This part insulates one long side of a field coil from its steel pole, in the fixed part of a small exciter.

Eight poles point inward from a ring whose inner radius is 103 mm. Each pole's neck is 26 mm wide and 45 mm long along the shaft. A shoe closes the neck's inner end at radius 83 mm and stands out 8 mm on each side. The coil's side is 9 mm thick. It fills the radii from 84 to 99 mm and lies against the liner. Other pieces insulate the pole's two ends.

The coil carries up to 2.5 A at 48 V. Wire is wound straight onto the insulated pole, which is then varnished and runs hot. Nothing may touch the ring. Each exciter has 16 such sides, which makes 4,800 a year.

The coil has steel on three sides: the neck, the shoe and the ring behind it. One channel of aramid paper covers all three. It is 0.5 mm thick, cut from sheet and creased hot over a form. The paper stands the heat and takes up the varnish.

The channel is 45 mm long, like the pole, and 17 mm high, from radius 83 to 100 mm. Inside it are 16 mm, so a 15 mm coil has 0.5 mm to spare at each face.

The flanges are 11 mm wide. The coil ends 0.5 + 9 = 9.5 mm from the neck, so the paper stands out 1.5 mm beyond the copper. More would foul the ring. The outer flange's corner lies 24 mm from the pole's middle, at a radius of √(100² + 24²) = 102.8 mm, just inside the 103 mm.

The model, in build123d:

```python
"""Exciter pole liner."""

from functools import cache
from math import acos, sin, tan
from build123d import *

POLE_LINER_T = 0.5
EXCITER_X = (670, 715)
EXCITER_COIL_R = (83, 100)
EXCITER_BUILD = 9
ADD = Mode.ADD
X, Y, Z = Vector(1, 0, 0), Vector(0, 1, 0), Vector(0, 0, 1)


def across(axis, at):
    return {"X": Plane.YZ.offset(at), "Y": Plane.XZ.offset(-at), "Z": Plane.XY.offset(at)}[axis]


def way_of(axis):
    return {"X": X, "Y": Y, "Z": Z}[axis]


def rounded_edges(points, radii, closed):
    """Straights and tangent arcs through the corners."""
    points, count, corners = [Vector(p) for p in points], len(points), []
    for k, (p, r) in enumerate(zip(points, radii)):
        if not r or not closed and k in (0, count - 1):
            corners.append((p, None, p))
            continue
        a, b = (points[k - 1] - p).normalized(), (points[(k + 1) % count] - p).normalized()
        half = acos(a.dot(b)) / 2
        corners.append((p + a * (r / tan(half)), p + (a + b).normalized() * (r / sin(half) - r), p + b * (r / tan(half))))
    edges = []
    for k, (start, middle, end) in enumerate(corners):
        if middle is not None:
            edges.append(Edge.make_three_point_arc(start, middle, end))
        if closed or k < count - 1:
            straight = corners[(k + 1) % count][0] - end
            assert straight.dot(points[(k + 1) % count] - points[k]) > -1e-4, f"no room for the bend after {points[k]}"
            if straight.length > 1e-6:
                edges.append(Edge.make_line(end, end + straight))
    return edges


def outline(*corners):
    """A face through corners (u, v) or (u, v, radius)."""
    face = Face(Wire(rounded_edges([c[:2] for c in corners], [c[2] if len(c) > 2 else 0 for c in corners], True)))
    return face if face.normal_at().Z > 0 else -face


def folded(points, t, r=None):
    """The section of a sheet of thickness t that lies to the left of the line, with inside bend radius r."""
    r, points = r or t, [Vector(p) for p in points]
    ways = [(b - a).normalized() for a, b in zip(points, points[1:])]
    near, far = [], []
    for p, a, b in zip(points, ways[:1] + ways, ways + ways[-1:]):
        q, turn = p + Z.cross(a + b) * (t / (1 + a.dot(b))), a.cross(b).Z
        near.append((p.X, p.Y, 0 if abs(turn) < 1e-9 else r + t * (turn > 0)))
        far.append((q.X, q.Y, 0 if abs(turn) < 1e-9 else r + t * (turn < 0)))
    return outline(*near, *far[::-1])


def prism(axis, start, end, sections, mode=ADD, draft=0):
    """Extrudes sections along an axis; with draft they narrow towards the end."""
    sections = sections if isinstance(sections, list) else sections.faces()
    sketch = [across(axis, start) * s for s in sections]
    way = way_of(axis) * (1 if end > start else -1)
    extrude([s if s.normal_at().dot(way) > 0 else -s for s in sketch], abs(end - start), way, taper=draft, mode=mode)


@cache
def make_exciter_pole_liner():
    (inner, outer), half = EXCITER_COIL_R, (EXCITER_X[1] - EXCITER_X[0]) / 2
    with BuildPart() as part:
        prism("X", -half, half, folded([(EXCITER_BUILD + 2, outer), (0, outer), (0, inner), (EXCITER_BUILD + 2, inner)], POLE_LINER_T))
    return part.part


result = make_exciter_pole_liner()
```
